Water leaving a small thruster closes in behind a fixed hub, and this piece fairs the hub's end. Take the floor of the hub's socket as datum and measure aft.

- Socket: 18 mm bore, 2 mm deep, with a rim 22 mm across at 2 mm. The hub's flank closes in at 41° to the axis there.
- The socket's floor is 2 mm thick. It has a 2.6 mm hole on the axis, reachable from inside the hub, and two 2.5 mm drain holes 5.2 mm from the axis.
- The flow passes at about 4 m/s. There is no other load but knocks.
- It works to 100 m in fresh and sea water, so it may not seal in air.
- No fastener may show in the flow.
- Quantity: 5,000 a year.

A hollow that is open to the drain holes floods, so 100 m of water presses equally inside and out and the walls can stay thin. Polycarbonate suits long soaking, and injection moulding gives a smooth flank straight from a polished cavity.

A 17.8 mm spigot centres the cone with 0.1 mm play a side. A 4.8 mm boss on the axis stands on the socket's floor and takes a 2.2 × 9.5 mm thread-forming screw from inside the hub. The screw reaches 7.5 mm past the floor, and the pilot runs to 10.8 mm, so it cannot bottom. The rim stays 0.15 mm off the hub, which leaves the screw's pull on the boss alone.

The base is 21.8 mm across, 0.1 mm shy of the hub all round, so its edge doesn't overhang the rim. But the hub's flank slopes in at 41° there, while the cone begins with a 0.6 mm land that runs almost straight aft. The land's far corner therefore stands 0.4 mm outside the hub's line. That is a ring of about 28 mm², which at 4 m/s (8 kPa) costs about 0.2 N of the thruster's 40 N, so it can stay. From there a 45 mm arc runs to a rounded point 13 mm from the datum.

CAD program (CadQuery, mm):

```python
"""Tail cone. z points aft, and the floor of the hub's socket, the brief's datum, lies at z = 45 (DECK_TOP)."""

import math
import cadquery as cq

DRAFT = 1.0
SLOPE = math.tan(math.radians(DRAFT))
LEAD_IN = 0.4
RING_TOP = 47
DECK_TOP = 45
SOCKET_R = 9
CONE_R, CONE_TIP = 10.9, 58
CONE_SEAM, CONE_LAND = 0.15, 0.6
CONE_RADIUS, CONE_POINT = 45, (0.7, 0.3)  # arc of the flank; radius and depth of the rounded point
CONE_ROOM_R, CONE_ROOM_Z, CONE_ROOF_R, CONE_ROOF_Z = 7.3, 49, 3.7, 53
CONE_PILOT_TOP = 55.8
SPIGOT_PLAY = 0.1
TAP_PILOT = 1.85
TAP_BOSS_D = 4.8

rim = RING_TOP + CONE_SEAM
spigot_r, spigot_low = SOCKET_R - SPIGOT_PLAY, DECK_TOP + LEAD_IN
boss_r = TAP_BOSS_D / 2
shoulder = (CONE_R - CONE_LAND * SLOPE, rim + CONE_LAND)
point = (CONE_POINT[0], CONE_TIP - CONE_POINT[1])
point_radius = (CONE_POINT[0] ** 2 + CONE_POINT[1] ** 2) / (2 * CONE_POINT[1])

cone = (
    cq.Workplane("XZ")
    .moveTo(0, CONE_TIP)
    .radiusArc(point, point_radius)
    .radiusArc(shoulder, CONE_RADIUS)
    .lineTo(CONE_R, rim)
    .lineTo(spigot_r + SLOPE, rim)
    .lineTo(spigot_r, spigot_low + LEAD_IN)
    .lineTo(spigot_r - LEAD_IN, spigot_low)
    .lineTo(CONE_ROOM_R + (CONE_ROOM_Z - spigot_low) * SLOPE, spigot_low)
    .lineTo(CONE_ROOM_R, CONE_ROOM_Z)
    .lineTo(CONE_ROOF_R, CONE_ROOF_Z)
    .lineTo(boss_r + (CONE_ROOF_Z - DECK_TOP) * SLOPE, CONE_ROOF_Z)
    .lineTo(boss_r, DECK_TOP)
    .lineTo(TAP_PILOT / 2 + 0.05, DECK_TOP)
    .lineTo(TAP_PILOT / 2 - 0.08, CONE_PILOT_TOP)
    .lineTo(0, CONE_PILOT_TOP)
    .close()
    .revolve(360, (0, 0), (0, 1))
)

# both rims of the room's roof
cone = (
    cone.edges("%CIRCLE")
    .filter(lambda e: abs(e.Center().z - CONE_ROOF_Z) < 0.01)
    .fillet(0.5)
)

result = cone
```
